A rubber lip on a robot's base keeps splashes out of the seam under the turning shoulder, but the shoulder's underside is made up of a casting and two separate covers, with joints that the lip would cross. This piece gives the lip one unbroken face. From the turning axis, the greased lip touches at 80.6 mm radius with about 20 N per metre; the shoulder has a round boss of 35 mm radius, a 12 mm pin at 64 mm radius, both pointing down, and four M3 threads on a 90 mm circle, the first at 45° from the pin. Between shoulder and base there are 2 mm at the base's rim, which is 166 mm across; inside the rim the base is hollow, with 19 mm free below the threads. The shoulder turns ±175° all day; 2,400 a year.

The lip needs a smooth, continuous ring, and only 2 mm are free. A flat disc of 1 mm sheet takes half of that and leaves a 1 mm running gap above the base.

It is 164 mm across: the lip runs 1.4 mm inside the edge, and the disc stays within the base's outline. The middle is cut out to 70.3 mm, just clear of the boss, and a 12.6 mm hole lets the pin through.

I laser cut it from aluminium 5052-H32, polish off the burrs and anodise it black. Bare aluminium would wear under a lip that rubs all day, and paint would be rougher.

Four M3 screws hold it through 3.4 mm holes. A disc this thin would not seal on screws alone, so it is bedded on sealant all over the casting's underside, which also closes the way in behind it. The covers get no sealant: they must come off, and their feet clear the disc by 0.3 mm.

The part in build123d (millimetres):

```python
"""Wiper track. One unbroken face for the J1 wiper, under the shoulder and both its covers. It is bedded on sealant all over the underside of the shoulder's casting, but not on the covers"""

from build123d import *

BASE_TOP = 168
J1_GAP = 1
TRACK_Z = BASE_TOP + J1_GAP
TRACK_D, TRACK_T, TRACK_PCD, TRACK_PLAY = 164, 1, 90, 0.3  # the disc under the shoulder on which the J1 wiper runs; the covers' feet clear it
SKIRT_Z = TRACK_Z + TRACK_T
STOP_R = 64
STOP_PIN = (12, 35)
CLEARANCE = {3: 3.4, 4: 4.5, 5: 5.5}
FLIP = Rot(180, 0, 0)


def ring_of(at, pcd, count, start=0):
    return [at * Rot(0, 0, start + 360 * k / count) * Pos(pcd / 2, 0) for k in range(count)]


SKIRT_BOSS_R = 35
TRACK_SCREWS = ring_of(Pos(0, 0, SKIRT_Z) * FLIP, TRACK_PCD, 4, 45)

with BuildPart() as track:
    with BuildSketch():
        Circle(TRACK_D / 2)
        Circle(SKIRT_BOSS_R + TRACK_PLAY / 2, mode=Mode.SUBTRACT)
        with Locations((STOP_R, 0)):
            Circle(STOP_PIN[0] / 2 + TRACK_PLAY, mode=Mode.SUBTRACT)
        with PolarLocations(TRACK_PCD / 2, len(TRACK_SCREWS), 45):
            Circle(CLEARANCE[3] / 2, mode=Mode.SUBTRACT)
    extrude(amount=TRACK_T)

result = track.part
```
